- Last pinion before a servo's output; it turns on a pin of Ø2 mm. Datum: its end beside the upper bush, z = 0.
- Bush face at z −0.1; another gear's end at z 6.7.
- Driven gear: 33 teeth, module 0.5, 20°, shift −0.4, thinned by 0.035 mm, 11.0 mm away, from z 2.6 to 7.4. Ratio 3:1, backlash 0.05 mm.
- Its torque comes from a wheel of Ø15.3, 2.05 mm thick, fixed to it within z 0 to 2.2.
- That wheel overlaps a second bush, Ø5, 9.6 mm from the axis, whose face is also at z −0.1. The wheel mustn't rub on it.
- 1.25 N m at stall, both ways; 250 rpm, greased.
- 20,000 a year.

The teeth carry 1.25 N m at a 2.75 mm radius, or 455 N. Over a 4 mm face that is near 700 MPa at the root, so the steel is 16MnCr5, hobbed and case-hardened.

Eleven teeth follow from the ratio. A shift of +0.4 avoids undercut and leaves 1.3 mm of steel between the root and the 2.02 mm bore.

The wheel can't rely on friction at this torque. Over the first 2.2 mm the teeth are turned down and ground to 5.6 mm. These stubs are pressed into a matching socket in the wheel and drive it by form, at about 50 MPa. The full teeth behind them make the shoulder that it seats against.

The wheel takes 2.05 of the 2.2 mm, so the stub end stands 0.15 mm proud. Only that end runs on the bush, and the wheel's teeth stay off the second one.

The part in FreeCAD (millimetres):

```python
"""Third pinion."""

import FreeCAD as App
import Part
from FreeCAD import Vector
from math import acos, cos, pi, radians, sin, tan

PRESSURE_ANGLE = 20
MODULE, COUNT, SHIFT = 0.5, 11, 0.4
PINION_THINNING = 0.015  # of each tooth: every stage still runs with its centres 0.07 off
TOOTH_CHAMFER = 0.1
TIP_CUT = 0.04  # off a pinion's diameter, which leaves its tips a land of a third of a module or more
END_PLAY = 0.1  # at each of the three faces on the middle pin
FLOAT = 0.2
GEAR_BORE_D = 2.02
BORE_LEAD_IN = 0.2
MIDDLE_PIN_L = 13.8
BUSH_L = 2
Z_DECK_BUSH = 22.0
Z_COVER_BUSH = Z_DECK_BUSH + FLOAT + MIDDLE_PIN_L - BUSH_L
Z_FIRST = Z_DECK_BUSH + BUSH_L + END_PLAY
FIRST_PINION_L = 3.1
Z_THIRD = Z_FIRST + FIRST_PINION_L + END_PLAY
THIRD_PINION_L = Z_COVER_BUSH - END_PLAY - Z_THIRD
THIRD_STUB_D, THIRD_STUB_L = 5.6, 2.2

tip_d = MODULE * (COUNT + 2 + 2 * SHIFT) - TIP_CUT
root_d = MODULE * (COUNT - 2.5 + 2 * SHIFT)


def polar(r, degrees):
    return Vector(r * cos(radians(degrees)), r * sin(radians(degrees)), 0)


def flank(outside_d):
    """Points up one involute flank, from the root to outside_d, as (radius, degrees from the tooth's middle)."""
    pressure = radians(PRESSURE_ANGLE)
    base = MODULE * COUNT / 2 * cos(pressure)
    half = (pi / 2 + 2 * SHIFT * tan(pressure) - PINION_THINNING / MODULE) / COUNT + tan(pressure) - pressure
    first = max(base, root_d / 2)
    radii = [first + (outside_d / 2 - first) * share for share in (0, 0.15, 0.4, 0.7, 1)]
    return [(r, (half - tan(acos(base / r)) + acos(base / r)) * 180 / pi) for r in radii]


def toothed():
    """The gear's outline with a tooth on +x. The tips stand just clear of the turned blank."""
    points = flank(tip_d + 0.04)
    root, pitch = root_d / 2, 360 / COUNT
    (foot_r, foot), (tip_r, tip) = points[0], points[-1]
    edges = []
    for middle in (k * pitch for k in range(COUNT)):
        rising = Part.BSplineCurve()
        rising.interpolate([polar(r, middle - angle) for r, angle in points])
        falling = Part.BSplineCurve()
        falling.interpolate([polar(r, middle + angle) for r, angle in reversed(points)])
        edges += [
            Part.LineSegment(polar(root, middle - foot), polar(foot_r, middle - foot)).toShape(),
            rising.toShape(),
            Part.Arc(*[polar(tip_r, middle + angle) for angle in (-tip, 0, tip)]).toShape(),
            falling.toShape(),
            Part.LineSegment(polar(foot_r, middle + foot), polar(root, middle + foot)).toShape(),
            Part.Arc(*[polar(root, middle + angle) for angle in (foot, pitch / 2, pitch - foot)]).toShape(),
        ]
    return Part.Face(Part.Wire(edges))


length = THIRD_PINION_L
stub_r = THIRD_STUB_D / 2
stub_l = THIRD_STUB_L
tip_r = tip_d / 2
bore_r = GEAR_BORE_D / 2

# Half section of the turned blank, drawn on -x so that its seam falls in a gap between teeth
section = [
    (bore_r + BORE_LEAD_IN, 0),
    (stub_r - BORE_LEAD_IN, 0),
    (stub_r, BORE_LEAD_IN),
    (stub_r, stub_l),
    (tip_r, stub_l),
    (tip_r, length - TOOTH_CHAMFER),
    (tip_r - TOOTH_CHAMFER, length),
    (bore_r + BORE_LEAD_IN, length),
    (bore_r, length - BORE_LEAD_IN),
    (bore_r, BORE_LEAD_IN),
]
outline = Part.makePolygon([Vector(-r, 0, z) for r, z in section + section[:1]])
blank = Part.Face(outline).revolve(Vector(0, 0, 0), Vector(0, 0, 1), 360)

result = blank.common(toothed().extrude(Vector(0, 0, length)))
Part.show(result)
```
